The carriage takes the table of a hand-cranked pencil hardness tester along its feed. Datum: the lead screw's axis, under the table's centre; x points to the handwheel.

- Two 10 mm rods at y = ±30.5, 7 mm up, with four ball bushes, 19 x 29 mm.
- Lead screw, 14 mm across, passing through.
- Two cross plates, 121 x 8 mm, standing 19.5 mm up; M3 screws from above at x = ±23, y = ±38.5.
- Nut housing on the face at x = 60.5; M4 screws at y = ±13, 13 mm up.

The feed must stop when the datum is 65 mm from the tail block and 94 mm from the head block, or a clamp bar meets the pencil. Stops may touch the blocks anywhere outside the 19 mm screw bearings.

The base lies 16 mm below the axis; the cross slide moves 20 mm above it. The pencil presses with 9.8 N and drags with 9.8 N, up to 56.5 mm up. Alcohol is used for cleaning. 300 a year.

Drag acts 49.5 mm above the rods and tries to pitch the carriage: 9.8 x 0.0495 = 0.49 N·m. So the ball bushes sit at the ends, 86.8 mm between centres, and the pitching changes each pair's load by only 490/86.8 = 5.6 N.

The body is milled from 6061-T6, 121 x 85 x 24.5 mm, and anodised. Each bush has its own 19 mm seat, 31.7 mm deep, with a shoulder behind it and a circlip groove at the mouth. That holds it endwise with 0.1 to 0.2 mm of float, and it comes out without a press. A 19 mm bore right through would cut into the cross plates' M3 threads, so only a 12 mm passage joins the seats.

A channel 16 mm wide and 13 mm high clears the lead screw by 1 mm at the sides and above.

For the stops, each end has a 4.98 mm hole, 11.5 mm deep, for a pressed 5 mm pin. It lies 14.5 mm beside the screw, so the pin meets solid block and not the bearing. The pins stand out 4.5 mm and 33.5 mm.

CAD program (CadQuery, mm):

```python
"""Carriage. Origin in the middle of the underside, 5 mm below the lead screw's axis; the values named _Z are heights above the bench."""

import cadquery as cq

PITCH = {3: 0.5, 4: 0.7, 5: 0.8, 6: 1, 8: 1.25, 10: 1.5}  # ISO 261 coarse
BUSH_LM10 = (10, 19, 29)
SEAT = 0.01  # the stop pins' holes are so much under size on the radius
EDGE = 0.6  # bright chamfer on the aluminium bars
LEAD_IN = 0.3  # chamfer at the mouth of a seat
REAM_ROOM, REAM_STOCK = 1, 0.2  # the drill is so much deeper and smaller than the reamer
CARRIAGE_ENGAGED = 8
PLATE_ENGAGED = 7
ROD_Y = 30.5
ROD_Z = 58
LEAD_Z = 51
TABLE_L = 121
TABLE_W = 85
CARRIAGE_Z, CARRIAGE_H = 46, 24.5
CHANNEL_W, CHANNEL_H = 16, 13  # clears the lead screw
PLATE_SCREW_X = 23
CLIP_GROOVE_D, CLIP_GROOVE_W = 20, 1.1  # for a circlip DIN 472 19 x 1 at the mouth of each seat
BUSH_SINK, BUSH_FLOAT = 2.6, 0.1  # under the carriage's end, and between circlip and shoulder
BUSH_SEAT, ROD_PASSAGE_D = BUSH_SINK + BUSH_LM10[2] + BUSH_FLOAT, 12
FEED_STOP_D, FEED_STOP_Y, FEED_STOP_SEAT = 5, 14.5, 11.5  # a pin in each end, behind the lead screw
EAR_SCREW_Y = 13
EAR_SCREW_Z = 64
PLATE_T = 8
PLATE_Y = TABLE_W / 2 - PLATE_T  # the plates' inner faces
SIDES = (-1, 1)
ON_PLANE = (True, True, False)


def turned(*points):
    """A tool turned about the z axis from (radius, z) points."""
    return cq.Workplane("XZ").polyline(points).close().revolve(360, (0, 0), (0, 1))


def on_end(tool, y, z):
    """The tool, entering the carriage's +x end."""
    return tool.rotate((0, 0, 0), (0, 1, 0), 90).translate((TABLE_L / 2, y, z))


def bore(d, depth):
    """A flat-bottomed or through hole."""
    return cq.Workplane("XY").circle(d / 2).extrude(-depth)


def seat(d, depth):
    """A reamed or bored hole with a lead-in."""
    return turned((0, 0), (d / 2 + LEAD_IN, 0), (d / 2, -LEAD_IN), (d / 2, -depth), (0, -depth))


def drill(d, depth):
    """A blind hole that ends in the drill's point."""
    return turned((0, 0), (d / 2, 0), (d / 2, -depth), (0, -depth - 0.3 * d))


def ream(d, depth):
    """A blind reamed hole."""
    return seat(d, depth).union(drill(round(d - REAM_STOCK, 1), depth + REAM_ROOM))


def tap_depths(m, engaged):
    """How deep tap and drill go for a screw that enters by so much."""
    run_out = round(1.6 * PITCH[m], 1)
    return engaged + run_out, engaged + 2 * run_out


def tap(m, engaged):
    """A blind tapped hole."""
    thread, core = tap_depths(m, engaged)
    return bore(m, thread).union(drill(round(m - PITCH[m], 1), core))


carriage = (
    cq.Workplane("XY")
    .box(TABLE_L, TABLE_W, CARRIAGE_H, centered=ON_PLANE)
    .edges("|Z")
    .chamfer(EDGE)
    .cut(cq.Workplane("XY").box(TABLE_L, CHANNEL_W, CHANNEL_H, centered=ON_PLANE))
)

bush_seat = seat(BUSH_LM10[1], BUSH_SEAT).union(  # bush seat LM10, H7
    bore(CLIP_GROOVE_D, CLIP_GROOVE_W).translate((0, 0, CLIP_GROOVE_W - BUSH_SINK))
)
for s in SIDES:
    bush = on_end(bush_seat, s * ROD_Y, ROD_Z - CARRIAGE_Z)
    passage = on_end(bore(ROD_PASSAGE_D, TABLE_L), s * ROD_Y, ROD_Z - CARRIAGE_Z)
    carriage = carriage.cut(bush).cut(bush.mirror("YZ")).cut(passage)
    for end in SIDES:
        carriage = carriage.cut(
            tap(3, PLATE_ENGAGED).translate((end * PLATE_SCREW_X, s * (PLATE_Y + PLATE_T / 2), CARRIAGE_H))
        )
    carriage = carriage.cut(on_end(tap(4, CARRIAGE_ENGAGED), s * EAR_SCREW_Y, EAR_SCREW_Z - CARRIAGE_Z))

feed_stop = on_end(ream(FEED_STOP_D - 2 * SEAT, FEED_STOP_SEAT), FEED_STOP_Y, LEAD_Z - CARRIAGE_Z)
carriage = carriage.cut(feed_stop).cut(feed_stop.mirror("YZ"))

result = carriage
```
